The operator of a roller gauge reads and presses this face of its display case, with up to 50 N on the stop button; 30 are needed a year. Seen from behind, in mm from the middle of the case's lower edge, it shows digits through windows of 110 x 22 centred at (-92, 64) and (42, 64), and passes 11 mm square keys at height 28 and x = -48, -30, -12, 6, 32, 50 and 68, a 7 mm bush at (122, 36) and a 16 mm button at (-136, 22). A circuit board is held 14 mm behind its front face at (-142, 45), (-66, 28), (-21, 44), (19, 17), (86, 28) and (59, 44), and the panel's edges sit in 2.6 mm grooves whose floors are 82 mm apart, between cheeks 314 mm apart.

All the openings lie in one plane, and the grooves hold the edges, so a flat sheet without bends will do. It is laser-cut from 2 mm 5052-H32. That leaves 0.3 mm on each side in the 2.6 mm grooves, and the free height of 76 mm is short enough for a hand's push.

The outline is 313.4 x 81.4 mm, 0.3 mm smaller than its frame all round, so the panel drops in without filing. Key openings are 12 mm square, 0.5 mm clear of the caps on every side. The bush and the button get 0.2 mm of play, in holes of 7.2 and 16.2 mm.

The board hangs on six press-in standoffs, which keep screw heads off the front. They need truer holes than the laser leaves, so these six are drilled and reamed to 4.2 mm.

CAD program (build123d, mm):

```python
"""Front panel."""

from math import radians, tan
from typing import NamedTuple
from build123d import *

PZ = (0, 0, 1)
ON = (Align.CENTER, Align.CENTER, Align.MIN)
DRILL_POINT = 118
CASE_W = 330
CASE_H = 88
HANDLE_T = 8
TRIM_L = CASE_W - 2 * HANDLE_T
PANEL_T = 2
PANEL_GROOVE = 3
PANEL_PLAY = 0.3
WINDOW = (110, 22)
WINDOW_YS = (-92, 42)
WINDOW_Z = 64
KEY_CAP, KEY_Z, BLUE_KEYS, GREY_KEYS = 11, 28, (-48, -30, -12, 6), (32, 50, 68)
KNOB_AT = (122, 36)
BUTTON_AT = (-136, 22)
PANEL_BOARD_SCREWS = [(-142, 45), (-66, 28), (-21, 44), (19, 17), (86, 28), (59, 44)]
CLINCH_HOLE = 4.2


class Holes(NamedTuple):
    """Like holes: their mouths, the way the drill goes, its diameter, and how deep that diameter reaches."""
    at: list
    way: tuple
    d: float
    depth: float
    blind: bool = False
    tap: float = 0
    thread: float = 0
    sink: float = 0
    bore: tuple = ()
    ream: bool = False


def place(point, up=PZ, along=None):
    return Plane(origin=point, z_dir=up, x_dir=along).location


def drill(*groups):
    """Cuts the holes from the piece that is being built."""
    for h in groups:
        with Locations(*[place(p, h.way) for p in h.at]):
            if h.tap:
                Cylinder(h.tap / 2, h.thread, align=ON, mode=Mode.SUBTRACT)
            if h.depth > h.thread:
                Cylinder(h.d / 2, h.depth, align=ON, mode=Mode.SUBTRACT)
            if h.sink:
                Cone(h.sink / 2, h.d / 2, (h.sink - h.d) / 2, align=ON, mode=Mode.SUBTRACT)
            if h.bore:
                Cylinder(h.bore[0] / 2, h.bore[1], align=ON, mode=Mode.SUBTRACT)
            if h.blind:
                with Locations((0, 0, h.depth)):
                    Cone(h.d / 2, 0, h.d / 2 / tan(radians(DRILL_POINT / 2)), align=ON, mode=Mode.SUBTRACT)


FRONT_PANEL_HOLES = Holes([(*p, 0) for p in PANEL_BOARD_SCREWS], PZ, CLINCH_HOLE, PANEL_T, ream=True)

with BuildPart() as part:
    with BuildSketch():
        with Locations((0, CASE_H / 2)):
            Rectangle(TRIM_L - 2 * PANEL_PLAY, CASE_H - 2 * (PANEL_GROOVE + PANEL_PLAY))
        with Locations(*[(y, WINDOW_Z) for y in WINDOW_YS]):
            RectangleRounded(*WINDOW, 1, mode=Mode.SUBTRACT)
        with Locations(*[(y, KEY_Z) for y in BLUE_KEYS + GREY_KEYS]):
            RectangleRounded(KEY_CAP + 1, KEY_CAP + 1, 1, mode=Mode.SUBTRACT)
        for d, points in ((7.2, [KNOB_AT]), (16.2, [BUTTON_AT])):
            with Locations(*points):
                Circle(d / 2, mode=Mode.SUBTRACT)
    extrude(amount=PANEL_T)
    drill(FRONT_PANEL_HOLES)

result = part.part
```
